Above a drone's upper rotor, 25.5 mm of its fixed 15 mm mast is bare. I want a piece there that passes the locknut's clamping force from the top mount down to the rotor bearing, and stiffens the mast.

Take the bearing's upper face as z = 0. Below, it may press only on the inner ring, 19.2 mm outside; the outer ring turns. A turning circlip with an opening of about 24 mm lies from z = 0 to 1.2, and a turning bore of 28 mm surrounds the piece up to z = 11. At the top it meets a foot 22 mm across, and a fixed cover's 22.6 mm hole surrounds its last 0.5 mm.

Clamping is about 6 kN, bending up to 13 N m. It is in the open, in rain. One per drone, 300 a year.

The two ends want different diameters. At the bottom I keep to 18.8 mm for the first 2 mm, so the collar touches only the bearing's inner ring and clears the circlip. A short cone then opens it to 22 mm, to match the foot above.

That width is worth having. As long as the clamped faces stay shut, the 22 mm sleeve has about 9,000 mm⁴ in bending. A 15 mm mast has at most 2,500, even if solid.

The narrow end carries the highest stress: 6 kN on 68 mm² inside its chamfers is 88 MPa. Even if the collar took all 13 N m of bending and the mast none, that ring's section modulus of 270 mm³ would make it 48 MPa more on one side and 48 less on the other. The 40 MPa left there keeps the face shut, and the 136 MPa opposite is well within the 240 at which 6061-T6 yields. So aluminium serves, anodised against the weather. The bore is 15.03 mm to slide on. All of it is lathe work, turned with the narrow end outward.

The model, in OpenSCAD:

```openscad
// Collar.

$fn = 96;

Z_MOTORS = 450;
MAST_R = 7.5;
SLIDE_R = MAST_R + 0.015;
COLLAR_R = 11;
SPACER_R = 9.4;
Z_COUPLING = 513.5;
BEARING_W = 7;
OUTER_BEARING_Z = 31;
BEARINGS_END = OUTER_BEARING_Z + BEARING_W;

function xy(p) = [p[0], p[1]];

// The point at a distance d from p towards q.
function along(p, q, d) = p + (q - p) * d / norm(q - p);

// A closed outline of (r, z) or (r, z, chamfer), with its chamfers drawn.
function corners(points) = let (n = len(points)) [
    for (i = [0 : n - 1])
        let (
            p = points[i],
            before = points[(i + n - 1) % n],
            after = points[(i + 1) % n]
        )
        each (len(p) > 2
            ? [for (q = [before, after]) along(xy(p), xy(q), p[2])]
            : [p])
];

COLLAR_L = Z_COUPLING - Z_MOTORS - BEARINGS_END;
COLLAR_SECTION = [
    [SLIDE_R, 0, 0.3],
    [SPACER_R, 0, 0.3],
    [SPACER_R, 2],
    [COLLAR_R, 3.6],
    [COLLAR_R, COLLAR_L, 0.3],
    [SLIDE_R, COLLAR_L, 0.3]
];

module collar() {
    rotate_extrude()
        polygon(corners(COLLAR_SECTION));
}

collar();
```
